- Job: the long member of a strut that carries an arm support from hip to shoulder.
- Both ends sit in 10.1 mm sockets: 9 deep at the bottom, 35 deep at the top, their mouths 240 apart.
- At the top, a 5 mm stud and a 5 mm pin cross it sideways, 14 and 27 above that socket's mouth.
- At the bottom, a 2.5 mm dog point enters from the front, at half the socket's depth.
- A 6 mm rod slides and turns 30 to 90 mm up inside it; the rod's guide is turned to suit.
- Loads, not at once: 2.6 N m fore and aft with about 150 N of compression, or 2.3 N m sideways.
- Worn all day, so every gram counts; sweat and rain.
- 600 a year.

The sockets fix the outside at 10, and the rod inside rules out a solid bar. A 1 mm wall leaves an 8 mm bore, with room for a guide on the 6 mm rod.

Fore and aft, 2.6 N m over 58 mm³ gives 45 MPa. The cross holes lie on the neutral axis in that case. Sideways they are in the worst place: if all 2.3 N m reached the stud's hole, the 21 mm³ left there would see about 110 MPa. That is comfortable for 7075-T6, so the wall need not grow.

The length is 9 + 240 + 35 = 284. It is sawn from drawn tube and drilled in a jig, then anodised. The jig matters, because the front hole sets the lower fitting's direction against the two cross holes. Those are 5.2 across, and the dog point's hole is 2.7 through one wall only.

The part in CadQuery (millimetres):

```python
"""Strut tube, from its lower end at z = 0, with its front toward +x; the top socket's mouth lies at z = 249.
The knob's stud and the park pin cross it in that socket, on the axis about which it is bent fore and aft."""

import cadquery as cq

PLAY = 0.2  # the holes' diameter over that of the stud, pin and dog point
STRUT_L = 390  # the whole strut, from the ball joint at the hip to the axis of the arm's lever at the shoulder
TUBE_D = 10
TUBE_WALL = 1
COLLAR_Z = 77
COLLAR_H = 23
COLLAR_SOCKET = 9
DOG_D = 2.5
HEAD_DOWN = 50
HEAD_SOCKET = 35
KNOB_AT = (0, -36)
PARK_PIN_AT = (0, -23)
PARK_PIN_D = 5
TUBE_Z = COLLAR_Z + COLLAR_H - COLLAR_SOCKET
TUBE_L = STRUT_L - HEAD_DOWN + HEAD_SOCKET - TUBE_Z
TUBE_HOLES = [STRUT_L + y - TUBE_Z for _, y in (KNOB_AT, PARK_PIN_AT)]

tube = cq.Workplane("XY").circle(TUBE_D / 2).circle(TUBE_D / 2 - TUBE_WALL).extrude(TUBE_L)
cross_holes = (
    cq.Workplane("XZ")
    .pushPoints([(0, z) for z in TUBE_HOLES])
    .circle((PARK_PIN_D + PLAY) / 2)
    .extrude(TUBE_D, both=True)
)
dog_hole = (
    cq.Workplane("YZ")
    .center(0, COLLAR_SOCKET / 2)
    .circle((DOG_D + PLAY) / 2)
    .extrude(TUBE_D)
)

result = tube.cut(cross_holes).cut(dog_hole)
```
